A forklift mast tilts on two pins low on the chassis. Two of these lugs hold each pin, one on either side of the mast's own lug.

- Datum: the pin's axis, which runs across the truck.
- Pin: 40 mm, with a flange held by two M8 screws, 30 mm above and below the axis.
- Between the two lugs: a mast lug 25 mm thick, with a spherical bearing whose inner ring is 28 mm wide.
- Chassis: a flat upright plate, its face 75 mm behind the axis.
- Room: the mast's back is 80 mm ahead of the axis, and its foot 65 mm ahead at 130 mm below. The mast tilts 4° back and 2° forward.
- Load on each pair: 36 kN rearward and 22 kN down.
- Wet floors; 400 lugs a year.

Each lug takes half of a 42 kN resultant. In a 40 mm hole through 20 mm of S355, that is 21 kN / 800 mm² = 26 MPa, so wear and alignment matter more than strength.

The lug is laser cut and welded to the chassis plate. It widens from a rounded nose to 260 mm at the root, which gives a long weld and spreads the thrust over the plate. The nose reaches 50 mm ahead of the axis. That leaves 30 mm of steel in front of the pin and 30 mm to the mast's back.

Welding would pull a finished bore out of line. The pin holes are therefore reamed together once the lugs are on. A hole cut at its finished 40 mm would leave the reamer nothing to cut. The laser therefore cuts it at 37 mm, as the model draws it; the 1.5 mm left all round is then bored out in line and reamed to 40 mm.

All four lugs are the same piece, with M8 threads 30 mm above and below the hole. Only the lug under the pin's flange uses them; two spare threads cost less than a second part.

The model, in FreeCAD:

```python
"""Pivot lug."""

import FreeCAD as App
import Part
from FreeCAD import Vector

SIDES = (-1, 1)
FRONT = 1925
WEB_T = 20
PIVOT = (2000, 300)
PIVOT_D = 40
PIVOT_CUT_D = PIVOT_D - 3  # as laser cut; bored in line and reamed to PIVOT_D once the lugs are welded on
TILT_D = 30
BALL_JOINT = {TILT_D: (47, 22, 18), PIVOT_D: (62, 28, 22)}
PIN_SCREW_R = {d: d / 2 + 10 for d in BALL_JOINT}


def outline(points):
    """A polygon, WEB_T thick; a third number rounds that corner."""
    corners = [Vector(p[0], p[1], 0) for p in points]
    plate = Part.Face(Part.makePolygon(corners + corners[:1])).extrude(Vector(0, 0, WEB_T))
    for x, y, *radius in points:
        if radius:
            middle = Vector(x, y, WEB_T / 2)
            edges = [e for e in plate.Edges if e.CenterOfMass.distanceToPoint(middle) < 0.001]
            plate = plate.makeFillet(radius[0], edges)
    return plate


def holes(points, d):
    return [Part.makeCylinder(d / 2, WEB_T + 2, Vector(x, y, -1)) for x, y in points]


part = outline([(FRONT - PIVOT[0], -130), (50, -45, 40), (50, 45, 40), (FRONT - PIVOT[0], 130)])
for hole in holes([(0, 0)], PIVOT_CUT_D) + holes([(0, s * PIN_SCREW_R[PIVOT_D]) for s in SIDES], 8):
    part = part.cut(hole)

result = part
Part.show(result)
```
